Datum: centre of a tower post's top face; x points towards the pen.

- The part closes a pen lift's tower and covers the ends of two guide rods, which rings hold in their bearings.
- Post: 15 mm square, with a groove along y in its top, 4.1 mm round, centred 2.2 mm deep and flattened at 3 mm depth, behind a 3 mm slot.
- Rods: 4 mm in diameter with 0.4 mm end chamfers, at x = 17.5 and 8.75 mm to each side. Their ends are level with the post's top.
- Nothing stands above it.
- Load: a few newtons from hands and from pieces built on top.
- Pupils must be able to slide it off to take the rods out, and to build further on top.
- 10,000 a year, for indoor use.

One stud into the post and a tongue over the rods do the job. The plate is 30 mm long with the stud 7.5 mm from one end, so it reaches 22.5 mm from the post's centre and passes beyond the rods at 17.5 mm. At the standard 15 mm width its edges would lie 7.5 mm off the centre line, while the rods begin at 6.75 mm. In plan that would cover 0.75 mm of each rod, but after the chamfers only 0.15 mm of flat face would lie over the rod's end, and 3.25 mm of each 4 mm end would stay bare. The rods reach 10.75 mm off the centre line, so the tongue is 22 mm wide from x = 15 mm to its far end. Its edges lie 11 mm off the centre line, 0.25 mm past the rods. It covers the rods; the rings hold them.

A groove runs along the whole top for further blocks. It is flattened at 3 mm depth, which leaves 2 mm of the 5 mm plate under it.

Injection moulded ABS suits the friction fit: the stud is 4.18 mm, 0.08 mm over the groove. Two slides form the top groove and close round the stud.

The part in FreeCAD (millimetres):

```python
"""Top plate. The origin is the middle of its underside, 7.5 mm from the brief's datum towards the pen."""

import math

import FreeCAD as App
import Part
from FreeCAD import Vector

GRID, HALF, LONG, THIN = 15, 7.5, 30, 5
EDGE = 0.2  # broken edges
GROOVE_D, GROOVE_AT, GROOVE_SLOT = 4.1, 2.2, 3  # round undercut, its centre under the face, its mouth
FLAT = 3
STUD_D, STUD_NECK, STUD_H = GROOVE_D + 0.08, 2.8, 2.9  # friction fit
STUD_ROOT = 0.3
TONGUE_W = 22  # covers the guide rods, which reach 10.75 off the centre line
X, Y, Z = Vector(1, 0, 0), Vector(0, 1, 0), Vector(0, 0, 1)


def keyhole(length, diameter, centre, neck, start, end):
    """A bar along y: a straight neck from z = start, then a round cut flat at z = end."""
    r, w = diameter / 2, neck / 2
    side = 1 if end > start else -1
    join = centre - side * math.sqrt(r**2 - w**2)  # where the neck meets the round
    f = math.sqrt(r**2 - (end - centre)**2)  # half the flat

    def p(x, z):
        return Vector(x, -length / 2, z)

    wire = Part.Wire([
        Part.LineSegment(p(-w, start), p(w, start)).toShape(),
        Part.LineSegment(p(w, start), p(w, join)).toShape(),
        Part.Arc(p(w, join), p(r, centre), p(f, end)).toShape(),
        Part.LineSegment(p(f, end), p(-f, end)).toShape(),
        Part.Arc(p(-f, end), p(-r, centre), p(-w, join)).toShape(),
        Part.LineSegment(p(-w, join), p(-w, start)).toShape(),
    ])
    return Part.Face(wire).extrude(Y * length)


def groove(length, depth=FLAT):
    """The room of a groove along y, under the face z = 0."""
    return keyhole(length, GROOVE_D, -GROOVE_AT, GROOVE_SLOT, 0, -depth)


def rib(length, diameter=STUD_D):
    """A rib along y on the face z = 0, which slides into a groove."""
    return keyhole(length, diameter, GROOVE_AT, STUD_NECK, -STUD_ROOT, STUD_H)


def stud():
    """A stud has the rib's section both ways, so it enters a groove from any side."""
    return rib(HALF).common(rib(HALF).rotated(Vector(), Z, 90))


tongue = Part.makeBox(HALF, TONGUE_W, THIN, Vector(LONG / 2 - HALF, -TONGUE_W / 2, 0))
tongue = tongue.makeChamfer(EDGE, tongue.Edges)

plate = Part.makeBox(LONG, GRID, THIN, Vector(-LONG / 2, -GRID / 2, 0))
plate = plate.makeChamfer(EDGE, plate.Edges)
plate = plate.fuse(tongue).removeSplitter()  # the wide end, over the rods
plate = plate.cut(groove(LONG).rotated(Vector(), Z, 90).translated(Vector(0, 0, THIN)))
plate = plate.fuse(stud().rotated(Vector(), X, 180).translated(Vector(-HALF, 0, 0)))

result = plate.removeSplitter()
Part.show(result)
```
